A hand-operated 10 kV switch needs a cam on its operating shaft that stores the operator's work in a spring, then throws the shaft on. Sizes are from the shaft's axis and from the front face of the pinion behind the cam.

- Shaft: 24.91 mm across, with two flats 19.95 mm apart. A collar 32 mm across begins 12 mm before the pinion.
- Follower: a hardened roller, 22 mm in diameter, lying from 0.6 to 12.6 mm before the pinion. It moves almost radially.
- Spring on the roller: 860 N with the roller's centre 35.4 mm out, rising by 48 N/mm. Travel available: 22 mm.
- Three rest positions, 90° apart. In the first, the flats stand square to the roller's line.
- Between rests: at least 20 J stored, at most 100 N m on the shaft, in both directions.
- 600 a year.

Three rests at 90° suggest a four-pointed star: its symmetry lets it go on either way round. Notches at 24 mm radius seat the roller on both flanks with its centre 35.4 mm out.

The points are drawn at 47 mm and rounded by 4 mm, which leaves 42.9 mm. The roller therefore rises 18.5 mm, and the spring from 860 to 1750 N: a mean of 1305 N x 18.5 mm gives 24 J. On the straight flank the torque peaks near 70 N m.

Where the rounding begins, the roller presses with 1460 N / cos 45° = 2060 N. On an 11.4 mm line of contact this gives about 1500 MPa, too much for soft steel. So the cam is 42CrMo4, nitrided. It is laser-cut from plate, and the double-D bore is broached to 25 and 20 mm. The faces are ground to 11.8 mm, which leaves 0.2 mm of end play under the collar. At least 11 mm of metal remains between bore and notch.

The part in CadQuery (millimetres):

```python
"""Star cam. Its notches hold closed, open and earthed; past each tip the spring throws the shaft on.
z = 0 is its rear face, which lies up to 0.2 mm before the pinion."""

from math import cos, radians, sin
import cadquery as cq

SHAFT_D = 25
SHAFT_FLATS = 20
EARTHED = 180  # of the operating shaft: 0 closed, 90 open, 180 earthed
STAR_TIP = 47
STAR_ROOT = 24
STAR_T = 11.8


def polar(r, angle):
    return r * cos(radians(angle)), r * sin(radians(angle))


def double_d(height, play=0, d=SHAFT_D, flats=SHAFT_FLATS):
    """The body that cuts the bore: a cylinder with two flats, square to x."""
    return (
        cq.Workplane("XY")
        .circle((d + play) / 2)
        .extrude(height)
        .intersect(cq.Workplane("XY").rect(flats + play, 2 * d).extrude(height))
    )


result = (
    cq.Workplane("XY")
    .polyline([polar(STAR_TIP if k % 2 else STAR_ROOT, k * EARTHED / 4) for k in range(8)])
    .close()
    .extrude(STAR_T)
    .edges("|Z")
    .fillet(4)
    .cut(double_d(STAR_T))
)
```
